The nut keeps a swinging water spout in its pivot on top of an urn. Heights are from the hood's top face. The pivot's fixed base has an M24 × 1 male thread from 1.1 to 5.5 mm, where its rim ends. The spout's swivel has a collar 21 mm across that lies on this rim and reaches 7.5 mm. Above it rises the spout's tube, 15 mm across. The hood's sheet, with a 25.4 mm hole, lies on a shoulder of the base and should be held down too. The spout must turn freely with the nut tight. A hand may lift it with 50 N; tipping is taken by the bore below. The nut stays dry apart from splashes, is in plain view, and comes off for cleaning. One per urn, 1,500 a year.

To hold the hood and leave the spout free, the nut must bottom on the hood and not on the swivel. Its foot lands on the hood's top, and its inner roof is then at 7.8 mm, 0.3 mm above the collar.

The roof is 1.7 mm thick with a 17 mm hole. That clears the tube by 1 mm all round and overlaps the collar by 2 mm, enough to hold a lifted spout. Above the M24 × 1 thread, a 23 mm bore gives the collar room to turn.

It is cut from 32 mm hexagon brass bar, which drills and taps easily and takes a spanner without extra milling. It touches no brew water, and chrome plating suits its place in view.

The model, in CadQuery:

```python
"""Spout nut."""

import math

import cadquery as cq

SWIVEL_THREAD = (24, 1)
SPOUT_NUT_AF = 32


def bore(d, depth):
    """A cutter for a bore of diameter d, up from the bottom face."""
    return cq.Workplane("XY").circle(d / 2).extrude(depth)


hexagon = (
    cq.Workplane("XY")
    .polygon(6, SPOUT_NUT_AF / math.cos(math.radians(30)))
    .extrude(9.5)
)

result = (
    cq.Workplane("XZ")
    .polyline([(0, 0), (16, 0), (19, 0.6), (19, 8.9), (16, 9.5), (0, 9.5)])
    .close()
    .revolve(360, (0, 0), (0, 1))
    .intersect(hexagon)
    .cut(bore(17, 9.5))
    .cut(bore(23, 7.8))
    .cut(bore(SWIVEL_THREAD[0], 5.8))
)
```
